Four identical brackets stand in the corners between a cross wall and the side walls of a steel hull. Two carry the rubber buffers on which a loaded tipping deck comes to rest, and two carry rubber mounts of an electrics plate.

- Each must hold an M8 stud, upright, 36 mm from the side wall and 60 mm from the cross wall.
- One also holds an M12 proximity switch with 17 mm lock nuts, 68 mm from the side wall and 60 mm from the cross wall.
- Worst load: 2.3 kN down on the stud.
- A weld bead runs up the corner where the walls meet.
- A rubber cable entry, 5 mm thick, lies on the cross wall at the same height. Its edge is 82 mm from the side wall.
- Wet, muddy surroundings.
- Yearly need: 120.

A flat plate welded along two edges is the simplest bracket for a corner, and one shape serves all four places if every piece has both holes.

I take 8 mm S355. If the side wall alone held it, 2.3 kN at 36 mm would bend an edge 84 mm long: 82,800 N mm / 896 mm³ = 92 MPa. The cross wall's weld lowers that further. The same 8 mm gives the M8 stud a full thread, so it needs no nut. The switch gets a plain 12.5 mm hole.

The plate reaches 84 mm from the side wall to leave metal round the switch. At the cross wall it stops at 76 mm and widens along a slanted edge, which clears the rubber cable entry. The inner corner is cut off by 6 mm for the weld bead, and the free corner has a 20 mm radius. It is laser-cut, tapped, and coated with the hull.

The part in CadQuery (millimetres):

```python
"""Ledge."""

import cadquery as cq

LEDGE_T, LEDGE_REACH, LEDGE_LONG = 8, 84, 90
LEDGE_STUD, LEDGE_SWITCH, LEDGE_OUT = 36, 68, 60  # its holes, from the side wall and from the cross wall

ledge = (
    cq.Workplane("XY")
    .polyline(
        [
            (0, -6),
            (-6, 0),
            (8 - LEDGE_REACH, 0),
            (-LEDGE_REACH, -LEDGE_LONG / 3),
            (-LEDGE_REACH, -LEDGE_LONG),
            (0, -LEDGE_LONG),
        ]
    )
    .close()
    .moveTo(-LEDGE_STUD, -LEDGE_OUT)
    .circle(8 / 2)
    .moveTo(-LEDGE_SWITCH, -LEDGE_OUT)
    .circle(12.5 / 2)
    .extrude(LEDGE_T / 2, both=True)
    .edges("|Z and <X and <Y")
    .fillet(20)
)

result = ledge
```
